Each of a quadcopter's four motors sits at the end of an arm clamped between two flat plates. One part should fit all four corners, and it will be replaced after crashes.

Measured along the arm from the centre of the frame:
- M3 clamping screws pass at 7 and 28.5 mm. The plates cover the arm to about 34 mm.
- The motor's axis is at 106 mm. Its foot has four M3 threads on a 16 mm circle, at 45° to the arm. A screw in the shaft's lower end must be reachable.
- All four arms meet at the centre. The neighbours' middle lines stand at 79° on one side and 101° on the other, and the sides swap from corner to corner.
- Three motor leads in a flat sleeve, 6.2 mm wide, lie along the top.
- Full thrust is 19 N upward at the motor.

Needed: 36 a year.

The load is bending, 19 N on a free length of 77.5 mm from the outer screw. I rout the arm from 5.5 mm phenolic laminate with the fibres along it. The shank is 9 mm wide and the root 13 mm, because the screw holes weaken the root. Stress at the outer hole is 19 × 77.5 / 45 = 33 MPa, and the tip rises about 3 mm. That will do for flight, but a hard crash will break it.

The root ends in a wedge with sides at 39.5° and 50.5° to the middle line, so it meets both neighbours with about 0.2 mm of gap. Turned over, the same arm fits the other diagonal. For that reason both faces have the same 1 mm chamfer.

That leaves a 7 mm flat for the lead sleeve. The motor end widens to about 21.5 mm, which keeps 3 mm of laminate outside the screw holes, and a 7 mm opening gives access to the shaft's screw.

The model, in CadQuery:

```python
"""Arm."""

from math import cos, radians, sin, tan
import cadquery as cq

ARM_T = 5.5
M3_CLEAR = 3.2
REACH, ARM_ANGLE = 212 / 2, 39.5
ARM_SCREWS = (7, 28.5)
ARM_ROOT_W, ARM_ROOT_GAP, ARM_CHAMFER = 13, 0.15, 1
ARM_FLANK = [(31, ARM_ROOT_W / 2, 40), (46, 4.5, 60), (90, 4.5, 16), (100, 11.4, 4), (106, 8.4, 5), (112.5, 11, 4)]
ARM_TIP = (130, 0, 3)
MOTOR_HOLE_CIRCLE, SHAFT_OPENING = 16, 7  # standard 16 mm motor face, M3


def rounded(corners):
    """The closed outline through a list of corners, each rounded by its radius."""
    ends = []
    for before, (x, y, r), after in zip(corners[-1:] + corners[:-1], corners, corners[1:] + corners[:1]):
        p = cq.Vector(x, y)
        a, b = (cq.Vector(*before[:2]) - p).normalized(), (cq.Vector(*after[:2]) - p).normalized()
        half = a.getAngle(b) / 2
        ends.append((p + a * (r / tan(half)), p + (a + b).normalized() * (r / sin(half) - r), p + b * (r / tan(half))))
    outline = cq.Workplane("XY").moveTo(ends[-1][2].x, ends[-1][2].y)
    for start, middle, end in ends:
        outline = outline.lineTo(start.x, start.y).threePointArc(middle, end)
    return outline.close()


def polar(radius, angle):
    return radius * cos(radians(angle)), radius * sin(radians(angle))


MOTOR_HOLES = [polar(MOTOR_HOLE_CIRCLE / 2, a) for a in (45, -45, 135, -135)]  # the outer pair first


def arm_outline():
    """The root is a wedge that meets both neighbours; arms on the other diagonal lie upside down."""
    half = ARM_ROOT_W / 2
    return rounded([(ARM_ROOT_GAP, 0, 1.5), (ARM_ROOT_GAP + half / tan(radians(ARM_ANGLE)), -half, 2), *[(u, -v, r) for u, v, r in ARM_FLANK], ARM_TIP,
                    *ARM_FLANK[::-1], (ARM_ROOT_GAP + half * tan(radians(ARM_ANGLE)), half, 2)])


result = (
    arm_outline()
    .extrude(ARM_T)
    .faces("<Z or >Z")
    .edges()
    .chamfer(ARM_CHAMFER)
    .faces(">Z")
    .workplane(origin=(0, 0, 0))
    .pushPoints([(u, 0) for u in ARM_SCREWS] + [(REACH + u, v) for u, v in MOTOR_HOLES])
    .hole(M3_CLEAR)
    .pushPoints([(REACH, 0)])
    .hole(SHAFT_OPENING)
)
```
